A 400 W servo motor turns a robot's forearm through this pinion. Distances run from the collar on the motor's shaft. The shaft is 14 mm, ends at 26, and has a 5 mm key that stands 2 mm proud and an M5 thread in its end.

The pinion drives a spur wheel of module 1.25 with 61 teeth, 20° pressure angle, at 61.25 mm centres. That wheel lies from 31 to 43. A second wheel of the same size, for another axis, lies from 15.5 to 27.5 and must not be touched in running. For service the pinion must come out with its motor, through a 50 mm bore.

It carries 2.6 N m at peak and up to 5,800 rpm, in soft grease. Yearly need: 300.

Centres of 61.25 mm at module 1.25 make 98 teeth in all, so the pinion has 37. It is 48.75 mm over the tips and passes the 50 mm bore. One more tooth would make it 50.0.

- The teeth run from 30 to 44 mm, 1 mm past the wheel at each side, so small errors in position cost no contact.
- A 26 mm hub carries them past the second wheel with almost 9 mm to spare. On the way out, the teeth slide through that wheel's gaps.
- The teeth stand beyond the shaft's end. A long M5 screw with a washer on the pinion's face draws it against the collar.
- The tooth force is small, 2.6 / 0.0231 = 113 N, but the teeth run at 14 m/s. The steel is therefore case-hardened for wear.
- The keyway is broached before hardening, so it is 5.06 mm wide. The bore is ground afterwards.

CAD program (CadQuery, mm):

```python
"""Roll pinion."""

from math import acos, cos, degrees, pi, radians, sin, tan
import cadquery as cq

LEAD_IN = 0.5
KEY_ROOM = 0.3  # over a key, in its hub
KEYWAY_PLAY = 0.06  # a keyway that is hardened after broaching is so much over its width, DIN 6885 D10

# The motor's shaft
SHAFT_D = 14
COLLAR_HIGH = 4
KEY = 5
KEY_HIGH = 2

# The wrist's mesh: 14 m/s at top speed, in a bath of NLGI 00 grease
MODULE = 1.25
TEETH = 37
WIDE = 12
BACKLASH = 0.1

CASE_BACK = -18
PLATE_THICK = 16
WHEEL_GAP = 3.5
TILT_GEAR_X = CASE_BACK + WHEEL_GAP  # the wheel's rear face
ROLL_GEAR_X = TILT_GEAR_X + WIDE + WHEEL_GAP
PINION_HUB = 26
PLATE_BACK = CASE_BACK - PLATE_THICK
PINION_X = PLATE_BACK + COLLAR_HIGH

# The pinion is drawn against the shaft's collar; it is a little wider than its wheel
LONG = ROLL_GEAR_X + WIDE + 1 - PINION_X
TEETH_AT = LONG - WIDE - 2
TIP_D = MODULE * (TEETH + 2)
KEYWAY_TOP = SHAFT_D / 2 + KEY_HIGH + KEY_ROOM


def polar(radius, angle):
    return radius * cos(radians(angle)), radius * sin(radians(angle))


def flank(module, teeth, backlash):
    """Points (radius, half angle in degrees) up one side of a 20 degree involute tooth."""
    pitch_r = module * teeth / 2
    base = pitch_r * cos(radians(20))
    low, tip = max(base, pitch_r - 1.25 * module), pitch_r + module

    def involute(r):
        return tan(acos(base / r)) - acos(base / r)

    half = (pi * module / 2 - backlash) / (2 * pitch_r) + involute(pitch_r)
    return [(r, degrees(half - involute(r))) for r in (low, (low + tip) / 2, tip)]


def tooth_gaps():
    """The gaps between the teeth; a tooth stands on +X."""
    side = flank(MODULE, TEETH, BACKLASH)
    step, root = 360 / TEETH, MODULE * (TEETH / 2 - 1.25)
    near = [polar(r, a) for r, a in side]
    far = [polar(r, step - a) for r, a in side]
    gap = (
        cq.Workplane("XY", origin=(0, 0, TEETH_AT))
        .moveTo(*near[0])
        .threePointArc(near[1], near[2])
        .lineTo(*polar(side[-1][0] + MODULE, step / 2))
        .lineTo(*far[2])
        .threePointArc(far[1], far[0])
        .lineTo(*polar(root, step - side[0][1]))
        .lineTo(*polar(root, side[0][1]))
        .close()
        .extrude(LONG - TEETH_AT)
        .val()
    )
    return cq.Workplane("XY").polarArray(0, 0, 360, TEETH).eachpoint(lambda loc: gap.moved(loc))


hub = cq.Workplane("XY").circle(PINION_HUB / 2).extrude(TEETH_AT).faces("<Z").chamfer(LEAD_IN)
blank = (
    cq.Workplane("XY", origin=(0, 0, TEETH_AT))
    .circle(TIP_D / 2)
    .extrude(LONG - TEETH_AT)
    .edges("<Z or >Z")
    .chamfer(LEAD_IN)
)

# The bore, with a lead-in at the toothed end
gear = (
    hub.union(blank)
    .faces(">Z")
    .workplane()
    .hole(SHAFT_D)
    .faces(">Z")
    .edges(cq.selectors.RadiusNthSelector(0))
    .chamfer(LEAD_IN)
)

keyway = cq.Workplane("XY").box(KEYWAY_TOP, KEY + KEYWAY_PLAY, LONG, centered=(False, True, False))

result = gear.cut(keyway).cut(tooth_gaps())
```
